Design the bottom tray of a 0.6 kg bench heater, 3,000 a year. Measure from the bench below the unit's centre, y to the rear. The upper housing meets it at z 19 on an outline 115 by 160 mm, corner radii 31 front and 19 rear; that housing's 2.5 mm wall has an inner rebate 1.2 mm in from outside and 1.5 high. Tapping screws of 2.9 mm enter its bosses from below at x ±41.5: at z 40 for y −55.5, and z 58 for y 55.5. Rubber feet 6 mm high, with 7.8 mm stems and 9 mm barbs, plug in below those screws. Four insulating M3 standoffs carry a hot plate at x ±31, y 1 and 41, z 18; they must float 0.4 mm before tightening, and one may carry 55 N. The plate is 82 by 58 mm with 5 mm corner radii, centred at y 21 with its underside at z 38, and reaches 100 °C. Cooling air enters here, spilt water must leave, and two cables are tied near x ±12, y −22. Flame rating V-0.

The standoffs let little heat into the posts below them, so ABS V0 should do, injection moulded in two halves without slides. But the two rear posts pass 1.7 mm from the plate's corners with only air between: measure them with the plate at 100 °C, and if they pass 75 °C, mould the tray in PC V0. Walls and floor are 2.5 mm, with 3° of draft outside.

Eight hollow posts rise to the given heights. Each is cored from below by a tapered well that holds the screw head, which keeps its wall near 1.6 mm. The four outer wells open 8 mm wide, so the 9 mm barbs grip. The 3.8 mm screw holes give M3 screws their 0.4 mm of float.

Two 1.4 mm ribs run from wall to wall through the standoff posts and carry the 55 N sideways. They split the tray into three bays. Seven 32 x 3 mm slots admit air in the middle one, a 4 mm hole drains the rear, and windows under the two tie bridges drain the front. Those windows also let the mould form the bridges from below.

A lip 1.1 mm thick and 1.3 high enters the rebate with 0.2 mm of play.

CAD program (FreeCAD, mm):

```python
"""Base."""

import math

import FreeCAD as App
import Part
from FreeCAD import Vector

WALL, DRAFT = 2.5, 1
FLOOR = 6
SEAM = 19
TOP = 80
SECTIONS = [(SEAM, 57.5, -80, 80, 31, 19), (46, 54.5, -75, 77.5, 31, 19), (74, 47, -64, 71.5, 31, 22)]  # z, half width, front, rear, front and rear corner radius
BASE_DRAFT, BASE_R = 3, 9
LIP, LIP_H, PLAY = 1.2, 1.5, 0.2  # half lap at the seam
FLOOR_VENTS, FLOOR_VENT_L, FLOOR_VENT_W = 7, 32, 3
DRAIN_Y, DRAIN_D = 60, 4  # drains the bay behind the ribs
RIB_T, RIB_Z = 1.4, 17  # two ribs carry the standoffs' posts from wall to wall
BRIDGES, BRIDGE_L, BRIDGE_W, BRIDGE_T = [(x, -22) for x in (-12, 12)], 7, 3, 1.5  # for cable ties; the windows under them drain the front bay
FEET = [(x, y) for y in (-55.5, 55.5) for x in (-41.5, 41.5)]
CASE_SCREWS = [(x, y, 40 if y < 0 else 58) for x, y in FEET]  # where the base's posts meet the shell's bosses
POST_MOUTH = 8
POST_BORE = 6.4
POST_WALL = 1.6
POST_HOLE = 3.8  # lets the hot plate float until the upper housing has centred it
BLOCK_Y = 21
BLOCK_H = 32
PLATE_T = 10
PLATE_TOP = TOP - BLOCK_H
PLATE_Z = PLATE_TOP - PLATE_T
STANDOFFS = [(x, y) for y in (-20, 20) for x in (-31, 31)]
STANDOFF_H = 20
STANDOFF_Z = PLATE_Z - STANDOFF_H
STACK_SCREWS = [(x, BLOCK_Y + y, STANDOFF_Z) for x, y in STANDOFFS]
POSTS = CASE_SCREWS + STACK_SCREWS
UP = Vector(0, 0, 1)


def plan(section, inset=0, z=SEAM):
    """The housing seen from above, at one of its sections."""
    _, half, front, rear, r_front, r_rear = section
    x, y0, y1 = half - r_front, front + r_front, rear - r_rear
    x_rear = half - r_rear
    corners = [(x_rear, y1, r_rear), (-x_rear, y1, r_rear), (-x, y0, r_front), (x, y0, r_front)]
    arcs = [Part.makeCircle(r - inset, Vector(cx, cy, z), UP, 90 * i, 90 * i + 90) for i, (cx, cy, r) in enumerate(corners)]
    edges = []
    for arc, following in zip(arcs, arcs[1:] + arcs[:1]):
        edges += [arc, Part.makeLine(arc.Vertexes[-1].Point, following.Vertexes[0].Point)]
    return Part.Wire(edges)


def tray(inset):
    """The base's outer form, or the room in it."""
    bottom = FLOOR + inset
    taper = (SEAM - bottom) * math.tan(math.radians(BASE_DRAFT))
    form = Part.makeLoft([plan(SECTIONS[0], inset), plan(SECTIONS[0], inset + taper, bottom)], True, True)
    return form.makeFillet(BASE_R - inset, [e for e in form.Edges if e.CenterOfMass.z < bottom + 0.01])


def drafted_block(x, y, z, width, length, depth):
    """A block that goes down from z and widens with the draft."""
    outlines = []
    for d in (0, depth):
        a = width / 2 + d * math.tan(math.radians(DRAFT))
        b = length / 2 + d * math.tan(math.radians(DRAFT))
        corners = [(-a, -b), (a, -b), (a, b), (-a, b), (-a, -b)]
        outlines.append(Part.makePolygon([Vector(x + dx, y + dy, z - d) for dx, dy in corners]))
    return Part.makeLoft(outlines, True, True)


def floor_vent(x):
    """A slot through the floor, along y."""
    r = FLOOR_VENT_W / 2
    y0, y1 = BLOCK_Y - FLOOR_VENT_L / 2 + r, BLOCK_Y + FLOOR_VENT_L / 2 - r
    outline = Part.Wire([
        Part.makeCircle(r, Vector(x, y1, FLOOR), UP, 0, 180),
        Part.makeLine(Vector(x - r, y1, FLOOR), Vector(x - r, y0, FLOOR)),
        Part.makeCircle(r, Vector(x, y0, FLOOR), UP, 180, 360),
        Part.makeLine(Vector(x + r, y0, FLOOR), Vector(x + r, y1, FLOOR)),
    ])
    return Part.Face(outline).extrude(Vector(0, 0, WALL))


def base_wells():
    """Wells under the posts, in which the screw heads sit, and the openings in the floor."""
    wells = []
    for x, y, top in POSTS:
        wells.append(Part.makeCone(POST_MOUTH / 2, POST_BORE / 2, top - WALL - FLOOR, Vector(x, y, FLOOR)))
        wells.append(Part.makeCylinder(POST_HOLE / 2, top - FLOOR, Vector(x, y, FLOOR)))
    for i in range(FLOOR_VENTS):
        wells.append(floor_vent(2 * FLOOR_VENT_W * (i - (FLOOR_VENTS - 1) / 2)))
    wells.append(Part.makeCylinder(DRAIN_D / 2, WALL, Vector(0, DRAIN_Y, FLOOR)))
    for x, y in BRIDGES:
        wells.append(drafted_block(x, y, FLOOR + WALL + BRIDGE_T, BRIDGE_W, BRIDGE_L - 2 * BRIDGE_T, WALL + BRIDGE_T))
    return wells[0].multiFuse(wells[1:])


room = tray(WALL / 2)
ribs = [
    drafted_block(0, BLOCK_Y + y, RIB_Z, 2 * SECTIONS[0][1], RIB_T, RIB_Z - FLOOR).common(room)
    for x, y in STANDOFFS if x > 0
]

base = tray(0).cut(tray(WALL))
lip = Part.Face(plan(SECTIONS[0], LIP + PLAY)).extrude(Vector(0, 0, LIP_H - PLAY))
lip = lip.cut(Part.Face(plan(SECTIONS[0], WALL)).extrude(Vector(0, 0, LIP_H - PLAY)))
base = base.fuse(lip).removeSplitter()
for x, y, top in POSTS:
    post_r = POST_MOUTH / 2 + POST_WALL
    post = Part.makeCone(post_r, POST_BORE / 2 + POST_WALL, top - FLOOR - 1, Vector(x, y, FLOOR + 1))
    base = base.fuse(post).removeSplitter()
    # the post's foot, where it meets the floor
    foot = [
        e for e in base.Edges
        if all(math.hypot(v.X - x, v.Y - y) < post_r and v.Z < FLOOR + WALL + 1 for v in e.Vertexes)
    ]
    base = base.makeFillet(1, foot)
bridges = [
    Part.makeBox(BRIDGE_W, BRIDGE_L, 2 * BRIDGE_T, Vector(x - BRIDGE_W / 2, y - BRIDGE_L / 2, FLOOR + WALL))
    for x, y in BRIDGES
]
base = base.multiFuse(ribs + bridges).removeSplitter()
base = base.cut(base_wells()).removeSplitter()

result = base
Part.show(result)
```
